A wall lamp's arm stands on a thin drawn backplate, 1.2 mm thick. A reinforcement behind the plate has to spread the arm's load. Positions are from the plate's centre.

- It lies on the plate's flat inside, 120 mm across, and is fixed there for good.
- The arm's steel tail, 12 mm across, comes through the centre and is welded to it.
- A switch with a 9.5 mm threaded neck is clamped through plate and reinforcement, 40 mm below the centre.
- It carries the lamp's M4 earth screw, which faces the wall, 24 mm to one side.
- Load: 18 N m from the tail, in any direction.
- It is painted together with the plate. 20,000 are needed each year.

The tail's moment has to leave through a wide base. Across 100 mm, 18 N m becomes a couple of 180 N at the edges; across the 12 mm tail alone it would be 1500 N on thin sheet. A diameter of 100 mm also takes in the switch hole and leaves 5 mm of metal outside it.

The washer is flat DC01 steel, 3 mm thick, which welds readily to both plate and tail. It is pierced and blanked in a press. The centre hole is 12.2 mm and the switch hole 10 mm.

The earth screw turns in a square M4 weld nut on the side toward the wall, over a plain 4.5 mm hole that leaves room for the screw's end. A drawn collar, 7 mm across and 1.7 mm high, would save the nut, but the press cannot raise it: round a 3.3 mm tapping hole it takes 51 mm³ of steel, and the hole yields at most 26 mm³. The nut is bought, and is welded on before the washer goes to the plate, while an electrode still reaches both sides; the model below is the washer alone. The nut's face and thread are masked when the welded plate is painted, to keep the contact bare.

The part in FreeCAD (millimetres):

```python
"""Backing washer. Welded to the arm's tail and the plate, it spreads the arm's moment and carries the lamp's earth screw."""

import FreeCAD as App
import Part
from FreeCAD import Vector

SCREW_CLEAR = 4.5  # under the earth screw's M4 weld nut, which is bought
SWITCH_DROP = 40
SWITCH_HOLE = 10
EARTH_AT = 24
BACKING_D, BACKING_T = 100, 3
TAIL_D = 12
TAIL_PLAY = 0.2

washer = Part.makeCylinder(BACKING_D / 2, BACKING_T)
tail_hole = Part.makeCylinder((TAIL_D + TAIL_PLAY) / 2, BACKING_T)
switch_hole = Part.makeCylinder(SWITCH_HOLE / 2, BACKING_T, Vector(0, -SWITCH_DROP, 0))
earth_hole = Part.makeCylinder(SCREW_CLEAR / 2, BACKING_T, Vector(EARTH_AT, 0, 0))
washer = washer.cut([tail_hole, switch_hole, earth_hole])

result = washer
Part.show(result)
```
